A raft's camera mast, a 40 mm square stainless tube, needs a base by which it can be unscrewed from the roof beam. The beam's flat top has M8 threads at 35 mm either side of the mast's axis along the beam and 17 mm across it. Hatch frames leave 70 mm of width, centred on the mast. Two cables, 5 and 6 mm thick, rise inside the tube through a sealing grommet made for a 20 mm hole. The mast weighs about 6.5 kg with its camera, and a quay strike tips it with 65 N m in any horizontal direction. Ten a year, outdoors.

A flat plate welded under the tube is enough. I make it 100 × 60 mm, which leaves 5 mm to each hatch frame and puts the screw heads beyond the tube's faces, where a key reaches them.

Tipping across the beam is the hard case, for the screws are only 34 mm apart that way. Two of them share 65 N m / 0.034 m, about 0.95 kN each. Each pulls on the plate 15 mm from the tube. With 30 mm of width to resist it, 8 mm plate sees about 45 MPa, which 304 stainless carries easily.

The plate is laser-cut with four 9 mm screw holes, a 20 mm grommet hole in the middle and 8 mm corner radii. It is welded to the mast and painted with it.

The model, in CadQuery:

```python
"""Mast foot."""

import cadquery as cq

BOTH = (-1, 1)
CLEAR = {3: 3.4, 4: 4.5, 5: 5.5, 6: 6.6, 8: 9, 10: 11, 12: 13.5, 16: 17.5}  # ISO 273 medium
MAST_PLATE_T = 8
MAST_FOOT_L = 100
MAST_FOOT_W = 60
MAST_CABLE_D = 20
MAST_SCREWS = [(x * 35, y * 17) for x in BOTH for y in BOTH]

result = (
    cq.Workplane("XY")
    .box(MAST_FOOT_L, MAST_FOOT_W, MAST_PLATE_T, centered=(True, True, False))
    .edges("|Z")
    .fillet(8)
    .faces(">Z")
    .workplane(origin=(0, 0, MAST_PLATE_T))
    .hole(MAST_CABLE_D)
    .pushPoints(MAST_SCREWS)
    .hole(CLEAR[8])
)
```
